- Two of these form a hollow body that merges the alternating flows of two tubes and carries a hose swivel.
- Datum: y along the tubes toward the hose; z = 0 midway between them; the halves meet at x = 0.
- Tubes: 28 mm outside, 24 mm bore, at z = ±22, ending at y = 241.
- Outer sleeves round both tubes: 35.3 mm bore at y = 223.8, widening to 35.7 at y = 243.
- Swivel spigot: a 37.8 mm journal turns inside the outlet, from y = 351 on. A thrust washer runs against the outlet's end at y = 363.4.
- Retaining collar: bore 45.7 mm up to y = 351, then 43.5 mm. It has two windows, 7 mm wide, at the top and bottom, from y = 341.9 to 346.2, and pulls with up to 50 N.
- One tube's jet must not draw on the other.
- 0.25 bar suction, sun, chlorine.
- 120,000 a year.

With tubes 44 mm apart, the body must span 72 mm over their outsides before it narrows to the outlet. A ball of 43 mm radius does that, and is stiff under suction: 0.025 x 43 / (2 x 2.5) = 0.2 MPa in a 2.5 mm wall.

Splitting it lengthwise opens the whole inside to a plain core. Each half has a tongue on one side of its rim and a rebate on the other. Turned half round the axis, the same moulding fits itself, so one mould serves all 120,000. ABS lets the lapped seam be cemented. It must be a UV-stabilised grade for pool water, since plain ABS turns brittle in the sun.

The stubs slip over the tubes with 0.05 mm a side for cement, and small ribs stop the tubes at y = 241. A thin vane runs between the two inlets as far as y = 301 and keeps the jets apart.

The neck's 38.4 mm bore gives the journal 0.3 mm a side. Outside, each half carries half of both barbs, 0.8 mm high, which snap into the collar's windows.

CAD program (CadQuery, mm):

```python
"""Ball half. Two alike, one turned half round the tubes' axis."""

import math

import cadquery as cq

WALL = 2.5
RIB = 2
LIP_W, LIP_HEIGHT, LIP_PLAY = 1, 1, 0.1  # the lap of a cemented seam, and its room for cement
CEMENT = 0.05  # room for solvent cement, a side
TUBE_D, TUBE_WALL, TUBE_PITCH = 28, 2, 44
TUBE_END = 241
TUBE_R = TUBE_D / 2
TUBE_HEIGHTS = (TUBE_PITCH / 2, -TUBE_PITCH / 2)
TWIN_END = 243
STUB_R, STUB_SEAT_R, STUB_START = 19, 17.6, 224
BALL_Y, BALL_R = 289, 43
VANE_END, SHOULDER_CONE = 301, 0.3
LIP_AT, LIP_ARC = 69, 56  # the lap between the ball's halves
NECK = [(25, 338), (22.8, 351), (21.7, 363.4)]  # radius of each step, and where it ends
BARB_Y, BARB_LENGTH, BARB_HALF, BARB_HEIGHT = 342, 4, 3, 0.8


def about_y(outline, height=0):
    """A solid of revolution about a line along y at that height; outline: (radius, y)."""
    return (
        cq.Workplane("XY", origin=(0, 0, height))
        .polyline(outline)
        .close()
        .revolve(360, (0, 0, 0), (0, 1, 0))
    )


def to_axis(line):
    """Closes a line of (radius, length) on its axis."""
    return [(0, line[0][1]), *line, (0, line[-1][1])]


def ball_form(inset):
    """The ball with its neck and two stubs, inset from its skin; its shoulders are coned for draft."""
    radius, steps = BALL_R - inset, []
    for (r, end), (_, start) in zip(NECK, [(0, BALL_Y), *NECK]):
        steps += [(r - inset, start - inset), (r - inset, end - inset - SHOULDER_CONE)]
    steps[-1:] = [
        (steps[-1][0], NECK[-1][1] + inset - SHOULDER_CONE),
        (steps[-1][0] - WALL, NECK[-1][1] + inset),
    ]
    ball = (
        cq.Workplane("XY")
        .moveTo(0, BALL_Y - radius)
        .threePointArc((radius, BALL_Y), (0, BALL_Y + radius))
        .close()
        .revolve(360, (0, 0, 0), (0, 1, 0))
        .union(about_y(to_axis(steps)))
    )
    seat = STUB_SEAT_R - inset * (STUB_SEAT_R - TUBE_R - CEMENT) / WALL
    stub = to_axis([
        (seat - 4, STUB_START - inset),
        (seat, STUB_START - inset + 2 * SHOULDER_CONE),
        (seat, TWIN_END + inset),
        (STUB_R - inset, TWIN_END + inset + SHOULDER_CONE),
        (STUB_R - inset, BALL_Y),
    ])
    for height in TUBE_HEIGHTS:
        ball = ball.union(about_y(stub, height))
    return ball


def ball_lip(toward, margin):
    """The tongue on one rim of a ball half, or the rebate for it on the other."""
    outer = BALL_R - WALL + LIP_W + margin
    inner = BALL_R - WALL - 4 * margin
    half_arc = (LIP_ARC + 10 * margin) / 2

    def at(radius, angle):
        return radius * math.cos(math.radians(angle)), radius * math.sin(math.radians(angle))

    return (
        cq.Workplane("YZ", origin=(0, BALL_Y, 0))
        .moveTo(*at(inner, toward - half_arc))
        .lineTo(*at(outer, toward - half_arc))
        .threePointArc(at(outer, toward), at(outer, toward + half_arc))
        .lineTo(*at(inner, toward + half_arc))
        .threePointArc(at(inner, toward), at(inner, toward - half_arc))
        .close()
        .extrude(LIP_HEIGHT + margin if margin else -LIP_HEIGHT)
    )


neck = NECK[1][0]
barbs = (  # barbs for the collar
    cq.Workplane("YZ")
    .polyline([
        (BARB_Y, neck - 1),
        (BARB_Y + BARB_LENGTH, neck - 1),
        (BARB_Y + BARB_LENGTH, neck - 0.3),
        (BARB_Y + 0.8, neck + BARB_HEIGHT),
        (BARB_Y, neck + BARB_HEIGHT),
    ])
    .close()
    .extrude(BARB_HALF)
    .mirror("XY", union=True)
)
half = ball_form(0).union(barbs).cut(ball_form(WALL))

# the vane keeps one tube's jet from drawing on the other
vane_start = BALL_Y - BALL_R
vane_length, vane_width = VANE_END - vane_start, 1.4
spread = 2 * BALL_R * math.tan(math.radians(0.5))
vane = (
    cq.Workplane("YZ", origin=(0, (vane_start + VANE_END) / 2, 0))
    .rect(vane_length, vane_width)
    .workplane(offset=BALL_R)
    .rect(vane_length + spread, vane_width + spread)
    .loft(ruled=True)
    .intersect(ball_form(WALL / 2))
)
half = half.union(vane)

for height in TUBE_HEIGHTS:  # stops for the tubes
    half = half.union(about_y([
        (TUBE_R - TUBE_WALL, TUBE_END + 0.3),
        (TUBE_R + 1, TUBE_END),
        (TUBE_R + 1, TUBE_END + RIB + 0.3),
        (TUBE_R - TUBE_WALL, TUBE_END + RIB),
    ], height))

half_space = (
    cq.Workplane("YZ", origin=(0, BALL_Y, 0))
    .rect(4 * BALL_R, 4 * BALL_R)
    .extrude(2 * BALL_R)
)
result = (
    half.intersect(half_space)
    .union(ball_lip(LIP_AT, 0))
    .cut(ball_lip(-LIP_AT, LIP_PLAY))
)
```
